This shaft carries the handwheel of a surface grinder's down feed. All distances are from the outer face of the feed box's lid.

Inwards come:
- a bronze bush, bore 30 mm, from 0 to 20 mm
- a gear's hub, 20.2 to 90 mm
- a ratchet's hub, 90 to 146 mm
- a rocker with a 30 mm bush, 152 to 172 mm, which swings on the shaft
- a second 30 mm bush, 172.1 to 192.1 mm, in a blind bore that ends at 200 mm

Gear and ratchet have 32 mm bores with 10 mm keyways, and go on from the handwheel's end.

Outwards come a dial, bore 30 mm, from 2 to 42 mm, and the handwheel's hub from 43 to 103 mm, bore 30 mm with an 8 mm keyway.

Hand load: 200 N at 185 mm. A feed jammed at mid-stroke puts 346 N × 0.2 m = 69 N m into the ratchet. Six a year.

The neighbours set the steps, so this is a plain turned shaft of C45 bright bar, 294 mm long, with three key seats.

Both ends are 29.92 mm across, which gives 0.08 mm of running play in the 30 mm bushes. Gear and ratchet sit on a diameter of 32.03 mm, a light press fit that stops them working loose on their keys. They slide freely over the thinner outer end before they reach it. On a square edge, bores 0.03 mm smaller than the seat would catch and scrape, so its outer end has a lead-in, 2 mm long at 15°. This starts at 31 mm across, 1 mm under the bores, and centres them as they are pressed on.

Between ratchet and rocker stands a collar of 42 mm, 5.9 mm wide. The ratchet is pushed home against it, and its other side holds the rocker in place, with 0.1 mm of play at each side.

The seats for gear and ratchet are 10 mm wide and 50 mm long, and that for the handwheel 8 mm by 36 mm. The jam's 69 N m pass from ratchet to gear. At their key seats, 5 mm deep, I reckon with a 27 mm core: 16 × 69,000 / (π × 27³) = 18 MPa of shear.

The model, in CadQuery:

```python
"""Hand shaft. It lies along z, with the handwheel's end up; the outer face of the feed box's lid is at z = 850."""

import cadquery as cq

UP = (0, 0, 1)
RIGHT = (1, 0, 0)
PLAY = 0.08  # running fits, off the shaft
TIGHT = 0.03  # press fits, on the shaft
CROSS_SHAFT_D = 42
FEED_PAD_X = 575
FEED_BOX_DEPTH = 255
FEED_LID = 20
HAND_SHAFT_D = 30
FEED_GEAR_X = 760
FEED_BUSH = (HAND_SHAFT_D, 38, 20)
HAND_SEAT = 32
SEAT_LEAD = (2, 0.536)  # lead-in of the press seat, 15 degrees: length, depth
RATCHET_X = 704
ROCKER_X = 678
ROCKER_THICK = 20

FEED_FACE_X = FEED_PAD_X + FEED_BOX_DEPTH + FEED_LID
SEAT_END = FEED_FACE_X - FEED_LID - 2
HAND_KEYS = ((HAND_SEAT, (RATCHET_X + FEED_GEAR_X) / 2, 50), (HAND_SEAT, FEED_GEAR_X + 32, 50), (HAND_SHAFT_D, FEED_FACE_X + 72, 36))
KEYS = {17: (5, 5, 3, 2.3), 30: (8, 7, 4, 3.3), 38: (10, 8, 5, 3.3), 44: (12, 8, 5, 3.3), 50: (14, 9, 5.5, 3.8), 58: (16, 10, 6, 4.3), 65: (18, 11, 7, 4.4), 150: (36, 20, 12, 8.4)}


def stepped(start, *steps, lead=1):
    """A shaft from z = start through steps of (diameter, z of its end), with a lead-in at both ends. A step may go on in a cone, to a third value (radius, z)."""
    points, z = [], start
    for d, end, *cone in steps:
        points += [(d / 2, z), (d / 2, end), *cone]
        z = points[-1][1]
    (first, _), (last, _) = points[0], points[-1]
    profile = [(0, start), (first - lead, start), (first, start + lead), *points[1:-1], (last, z - lead), (last - lead, z), (0, z)]
    return cq.Workplane("XZ").polyline(profile).close().revolve(360, (0, 0), (0, 1))


def key_size(d):
    return next(size for most, size in KEYS.items() if d <= most)


def key_place(d, z):
    """The middle of a key seat's floor, on the +x side of a shaft along z."""
    return cq.Plane(origin=(d / 2 - key_size(d)[2], 0, z), xDir=UP, normal=RIGHT)


def key_seat(d, z, length):
    width, height, _, _ = key_size(d)
    return cq.Workplane(key_place(d, z)).slot2D(length, width).extrude(height)


def make_keyed_shaft(keys, start, *steps):
    part = stepped(start, *steps)
    for key in keys:
        part = part.cut(key_seat(*key))
    return part


result = make_keyed_shaft(HAND_KEYS, ROCKER_X - FEED_BUSH[2] - 2, (HAND_SHAFT_D - PLAY, ROCKER_X + ROCKER_THICK + 0.1), (CROSS_SHAFT_D, RATCHET_X), (HAND_SEAT + TIGHT, SEAT_END - SEAT_LEAD[0], ((HAND_SEAT + TIGHT) / 2 - SEAT_LEAD[1], SEAT_END)), (HAND_SHAFT_D - PLAY, FEED_FACE_X + 100))
```
